One person lifts a 16 kg battery box straight up out of a truck, with a gloved hand, and may jerk it with three times its weight. This part is what the hand holds. It stands on the box's lid, a 2 mm steel sheet 257 mm long and 127 wide, centred over it. Under the lid a 124 mm wide electronics unit fills the middle, so anything that comes through from below must lie more than 70 mm from the centre. The truck works in dry halls, and 500 boxes are built a year.

A bow of round steel rod suits a hand better than bent sheet, and needs only two bends. The rod is 14 mm thick. Its feet stand 164 mm apart, so the screws pass outside the electronics unit. The rod's middle is 42 mm above the lid, which leaves 35 mm for gloved fingers, and the bends of 22 mm leave 120 mm of straight grip.

The jerk is 3 x 16 x 9.81 = 471 N. Taken as a simple beam over 164 mm, the rod sees 19 N m on 269 mm3, about 72 MPa, so plain S235 is enough.

Each end is tapped M6, 11 mm deep. Screws come up through the lid, so nothing sticks out beside the grip and no weld distorts the thin sheet. The rod is painted black.

The part in OpenSCAD (millimetres):

```openscad
// Battery handle.

$fn = 96;

eps = 0.01;

handle_x = 82;
handle_d = 14;
handle_high = 42;
handle_r = 22;

hole_d = 6;
hole_depth = 11;

module leg() {
    translate([handle_x, 0, 0])
        cylinder(d = handle_d, h = handle_high - handle_r + eps);
}

module bend() {
    translate([handle_x - handle_r, 0, handle_high - handle_r])
        rotate([90, 0, 0])
            rotate_extrude(angle = 90)
                translate([handle_r, 0])
                    circle(d = handle_d);
}

module grip() {
    translate([0, 0, handle_high])
        rotate([0, 90, 0])
            cylinder(d = handle_d, h = 2 * (handle_x - handle_r + eps), center = true);
}

module battery_handle() {
    difference() {
        union() {
            grip();
            for (side = [0, 1])
                mirror([side, 0, 0]) {
                    leg();
                    bend();
                }
        }
        for (x = [-handle_x, handle_x])
            translate([x, 0, -eps])
                cylinder(d = hole_d, h = hole_depth + eps);
    }
}

battery_handle();
```
